- Closes a hand hole through which spilt shot and dust are cleaned out of a shot blasting machine's hoppers and casings.
- Hand hole: 220 mm wide, 300 mm high, corners of 20 mm radius, in a flat wall 5 mm thick. Some of these walls slope.
- M8 threads in the wall, from the hole's centre: 135 mm to either side, 110 mm up and down.
- Must keep in steel shot of 0.5 mm and fine dust.
- Load: at worst, shot banked 0.5 m deep behind it, about 22 kPa.
- Opened now and then for service, and only with a tool.
- 80 a year.

A plain plate is enough: 300 × 350 mm, laser-cut from 5 mm S235 and painted. It laps the hole by 40 mm at the sides, where the bolts are, and by 25 mm above and below. That leaves a flat land all round for a bead of sealant, which stops dust that bare metal would let by.

The banked shot presses on 0.22 × 0.30 m with 1.4 kN, or 360 N on each of four M8 bolts. The plate itself bends at about 40 MPa. Thinner sheet would carry that too, but would bow between the bolts and open the joint.

The holes are 9 mm, normal clearance for M8, and lie 15 mm in from the side edges. Corners of 15 mm radius spare hands and paint. With no hinge or catch, it can't be opened without a spanner.

CAD program (build123d, mm):

```python
"""Clean out cover."""

from math import atan2, cos, degrees, dist, radians, sin, tan
from build123d import *

CLEAR = {6: 6.6, 8: 9, 10: 11, 12: 13.5, 16: 17.5, 20: 22}  # ISO 273 clearance holes
CLEAN_OUT_COVER = (150, 175)
CLEAN_OUT_BOLTS = [(y, z) for y in (-135, 135) for z in (-110, 110)]
TRUNK_T = 5
CUT = Mode.SUBTRACT
WAYS = {"X": (1, 0, 0), "Y": (0, 1, 0), "Z": (0, 0, 1)}


def across(axis, at):
    """The sketch plane square to an axis; its coordinates are (y, z), (x, z) or (x, y)."""
    return {"X": Plane.YZ.offset(at), "Y": Plane.XZ.offset(-at), "Z": Plane.XY.offset(at)}[axis]


def radial(r, angle, about=(0, 0)):
    return about[0] + r * cos(radians(angle)), about[1] + r * sin(radians(angle))


def heading(a, b):
    return degrees(atan2(b[1] - a[1], b[0] - a[0]))


def rectangle(u0, u1, v0, v1, r=0):
    return [(u0, v0, r), (u1, v0, r), (u1, v1, r), (u0, v1, r)]


def centred(u, v, r=0):
    return rectangle(-u, u, -v, v, r)


def outline(plane, corners):
    """A sketch through corners (u, v) or (u, v, radius)."""
    ends = []
    for before, p, after in zip([corners[-1], *corners], corners, [*corners[1:], corners[0]]):
        r = p[2] if len(p) > 2 else 0
        turn = (heading(p, after) - heading(before, p) + 180) % 360 - 180
        reach, rise = r * tan(radians(abs(turn) / 2)), r / cos(radians(turn / 2)) - r
        inward = heading(before, p) + turn / 2 + (90 if turn > 0 else -90)
        ends.append((radial(reach, heading(p, before), p), radial(rise, inward, p), radial(reach, heading(p, after), p)))
    with BuildSketch(plane) as sketch:
        with BuildLine():
            for (a, middle, b), following in zip(ends, [*ends[1:], ends[0]]):
                if dist(a, b) > 1e-6:
                    ThreePointArc(a, middle, b)
                if dist(b, following[0]) > 1e-6:
                    Line(b, following[0])
        make_face()
    return sketch.sketch


def prism(axis, corners, a, b, mode=Mode.ADD):
    extrude(outline(across(axis, a), corners), amount=b - a, dir=WAYS[axis], mode=mode)


def rounds(axis, centres, d, a, b, bore=0, mode=Mode.ADD):
    with BuildSketch(across(axis, a)) as sketch:
        with Locations(*centres):
            Circle(d / 2)
            if bore:
                Circle(bore / 2, mode=CUT)
    extrude(sketch.sketch, amount=b - a, dir=WAYS[axis], mode=mode)


def holes(axis, centres, d, a, b):
    rounds(axis, centres, d, a, b, mode=CUT)


with BuildPart() as part:
    prism("X", centred(*CLEAN_OUT_COVER, 15), -TRUNK_T, 0)
    holes("X", CLEAN_OUT_BOLTS, CLEAR[8], -TRUNK_T, 0)

result = part.part
```
